- Carries one complete wheel drive under the chassis of a 400 kg indoor robot.
- Datum: the axle line, 100 mm above the floor, and the bracket's outer face.
- Outer side: bearing housing with a 65.8 mm spigot, 7.3 mm long, and a 110 mm flange. Inner side: gearbox, 104 mm across. Four M8 bolts on an 88 mm circle, at 45°, clamp both.
- Above: a level steel pad, 172 mm over the axle, with M8 threads 58 mm ahead of and behind the axle, 37 and 85 mm inboard of the datum face.
- The wheel's middle runs 51 mm outboard of that face.
- Loads: 1,500 N up at the wheel; 80 N m peak torque.
- Keep at least 35 mm off the floor.
- Wet floors, cleaning agents.
- 600 a year.

An angle folded from one 8 mm sheet joins an upright face to a level one without a weld. S235 is enough, with powder coating against the wet.

- The foot is stressed most where its bend begins, 18 mm inboard of the outer face and 69 mm from the wheel's middle: 1,500 N × 69 mm = 103.5 N m. It is 150 mm wide there, so it sees 103,500 / (150 × 8² / 6) = 65 MPa. Peak torque adds 80 / 0.1 = 800 N along the floor, 272 mm below the pad, and so twists the foot with 217.6 N m: 3 × 217,600 / (150 × 8²) = 68 MPa of shear. Together they make √(65² + 3 × 68²) = 135 MPa, which leaves a factor of 1.7 for sills and bumps.
- The bore is 66.2 mm, so the spigot centres the drive. As the spigot is shorter than the sheet is thick, the bolts clamp the sheet itself.
- The foot reaches 107 mm inboard and takes the four upper bolts. The outer pair stands 37 mm in, clear of the bend.
- The web narrows toward its rounded lower end, and stops 42 mm above the floor.

The model, in FreeCAD:

```python
"""Drive bracket."""

import math

import FreeCAD as App
import Part
from FreeCAD import Vector

UP = Vector(0, 0, 1)
CLEAR = {3: 3.4, 4: 4.5, 5: 5.5, 6: 6.6, 8: 9, 10: 11}  # clearance holes, ISO 273 medium
PAN_TOP = 290
PAN_T = 6
PAN_UNDER = PAN_TOP - PAN_T
WHEEL_R = 100
BRACKET_T, BRACKET_Y, BRACKET_FOOT, BRACKET_HALF = 8, 222, 115, 75
BRACKET_BOLTS = [(x, y) for x in (-58, 58) for y in (137, 185)]
DRIVE_PAD = (100, 12)  # tapped flat bar under the pan
BRACKET_TOP = PAN_UNDER - DRIVE_PAD[1]
DRIVE_PCD = 88
DRIVE_SPIGOT = 66


def polar(radius, angle):
    return radius * math.cos(math.radians(angle)), radius * math.sin(math.radians(angle))


def ring_of(radius, count, start=0):
    return [polar(radius, start + 360 * k / count) for k in range(count)]


def outline(corners):
    """A polygon of (point, corner radius)."""
    points = [p for p, r in corners]
    arcs, starts, ends = [], [], []
    for i, (p, r) in enumerate(corners):
        if not r:
            arcs.append(None)
            starts.append(p)
            ends.append(p)
            continue
        back = (points[i - 1] - p).normalize()
        ahead = (points[(i + 1) % len(points)] - p).normalize()
        half = back.getAngle(ahead) / 2
        middle = p + (back + ahead).normalize() * (r / math.sin(half) - r)
        start = p + back * (r / math.tan(half))
        end = p + ahead * (r / math.tan(half))
        arcs.append(Part.Arc(start, middle, end).toShape())
        starts.append(start)
        ends.append(end)
    edges = []
    for i, arc in enumerate(arcs):
        edges.append(Part.LineSegment(ends[i - 1], starts[i]).toShape())
        if arc:
            edges.append(arc)
    return Part.Face(Part.Wire(edges))


def bent(x, foot, top, thickness):
    """The section of a folded sheet. The inside radius is one thickness, and a quarter more from 6 mm."""
    radius = thickness * (1.25 if thickness >= 6 else 1)
    return outline([
        (Vector(x, 0, 0), 0),
        (Vector(x, 0, top), radius + thickness),
        (Vector(x, foot, top), 0),
        (Vector(x, foot, top - thickness), 0),
        (Vector(x, -thickness, top - thickness), radius),
        (Vector(x, -thickness, 0), 0),
    ])


def holes(places, up, d, depth):
    """Holes that enter at each place, against the up direction."""
    return [Part.makeCylinder(d / 2, depth + 0.5, p + up * 0.5, -up) for p in places]


DRIVE_SCREWS = ring_of(DRIVE_PCD / 2, 4, 45)


def make_drive_bracket():
    """Built on its outer face, y = 0, and up from the floor, z = 0; the axle lies at z = 100."""
    section = bent(-BRACKET_HALF, BRACKET_FOOT - BRACKET_Y, BRACKET_TOP, BRACKET_T)
    bracket = section.extrude(Vector(2 * BRACKET_HALF, 0, 0))

    side = [(-BRACKET_HALF, BRACKET_TOP, 0), (-BRACKET_HALF, 210, 40), (-56, WHEEL_R - 58, 45),
            (56, WHEEL_R - 58, 45), (BRACKET_HALF, 210, 40), (BRACKET_HALF, BRACKET_TOP, 0)]
    side_face = outline([(Vector(x, -BRACKET_Y, z), r) for x, z, r in side])
    bracket = bracket.common(side_face.extrude(Vector(0, 2 * BRACKET_Y, 0)))

    out = Vector(0, 1, 0)
    axle = Vector(0, 0, WHEEL_R)
    screws = [axle + Vector(x, 0, z) for x, z in DRIVE_SCREWS]
    bolts = [Vector(x, y - BRACKET_Y, BRACKET_TOP) for x, y in BRACKET_BOLTS]
    cutters = holes([axle], out, DRIVE_SPIGOT + 0.2, BRACKET_T)
    cutters += holes(screws, out, CLEAR[8], BRACKET_T)
    cutters += holes(bolts, UP, CLEAR[8], BRACKET_T)
    return bracket.cut(cutters).removeSplitter()


result = make_drive_bracket()
Part.show(result)
```
